On the right side of a toy robot's helmet a white ring frames a blue ear cap. The helmet has a flat-floored round pocket of 39.6 mm diameter, with 0.8 mm rounding at the floor and a notch at the top that is 6.1 mm wide at its floor and reaches 23.1 mm from the centre there. The pocket is 9.5 mm deep at the helmet's widest point and runs out to nothing at the bottom. The cap is 28.6 mm across and its rim sits 9.5 mm above the pocket's floor; a 4.4 mm post on its back reaches down to the floor and is pulled from inside the head. The ring must not turn or rattle, and only small hands load it. One goes in each toy, 200,000 a year.

The cap is already pulled toward the helmet, so it can clamp the ring too, and the ring needs no fastener of its own. It has a floor 1.3 mm thick under the cap's rim, with a 5 mm hole for the post. The floor's top is at 9.7 mm. At 9.5 mm the cap's post would meet the pocket's floor just as its rim met the ring, and a ring moulded 0.1 mm low would be loose and rattle. With the extra 0.2 mm the rim lands first, while the post is still 0.2 mm short of the pocket's floor, so the pull presses the ring down. A ring 0.1 mm low still leaves 0.1 mm for that.

The ring is 39.2 mm across at its foot, 0.2 mm clear of the pocket all round, and its face is 11.5 mm high, so it stands 2 mm proud at the helmet's widest point. The face's outer edge is rounded by 1.8 mm. A 0.6 mm chamfer on the foot keeps it off the pocket's rounded corner. A key 5.6 mm wide in the notch stops it turning.

I mould it in white ABS, so it needs no paint. A solid ring this deep would sink on its face, so the back is hollow, with walls of 1.2 to 1.4 mm. The gate goes on a small key at the bottom, off the round face.

The part in CadQuery (millimetres):

```python
"""Ear ring of the right side; only the left one has the fin. The origin is the centre of the pocket's floor: x points out of the head, and z up."""

import cadquery as cq

THIN = 1.3  # wall of small and hidden mouldings
BOSS = 4.4
EAR_R, EAR_FACE = 19.6, 11.5
EAR_CHAMFER = 0.6  # on a ring's foot, clear of the pocket's round corner
CAP_R = 14.3
CAP_SEAT = 9.5
FLOOR_TOP = CAP_SEAT + 0.2  # of the ring's floor: the cap's rim lands on it before the cap's post reaches the pocket's floor

profile = [
    (EAR_R, 0),
    (EAR_R - 0.3, EAR_FACE),
    (CAP_R + 0.35, EAR_FACE),
    (CAP_R + 0.3, FLOOR_TOP),
    (BOSS / 2 + 0.3, FLOOR_TOP),
    (BOSS / 2 + 0.3, FLOOR_TOP - THIN),
    (CAP_R + 1.6, FLOOR_TOP - THIN),
    (CAP_R + 1.7, EAR_FACE - THIN),
    (EAR_R - 1.7, EAR_FACE - THIN),
    (EAR_R - 1.4, 0),
]
ring = (
    cq.Workplane("YX")
    .polyline(profile)
    .close()
    .revolve(360, (0, 0), (0, 1))
    .faces(">X")
    .edges(cq.selectors.RadiusNthSelector(-1))
    .fillet(1.8)
)

foot_chamfer = (
    cq.Workplane("YX")
    .polyline([(EAR_R - EAR_CHAMFER, 0), (EAR_R + 1, 0), (EAR_R + 1, EAR_CHAMFER + 1)])
    .close()
    .revolve(360, (0, 0), (0, 1))
)
ring = ring.cut(foot_chamfer)

# key in the helmet's notch
ring = ring.union(cq.Workplane(origin=(0, -2.8, EAR_R - 1)).box(1.4, 5.6, 3.5, centered=False))
ring = ring.union(cq.Workplane(origin=(0, -2.5, -EAR_R - 2)).box(2, 5, 3, centered=False))

result = ring
```
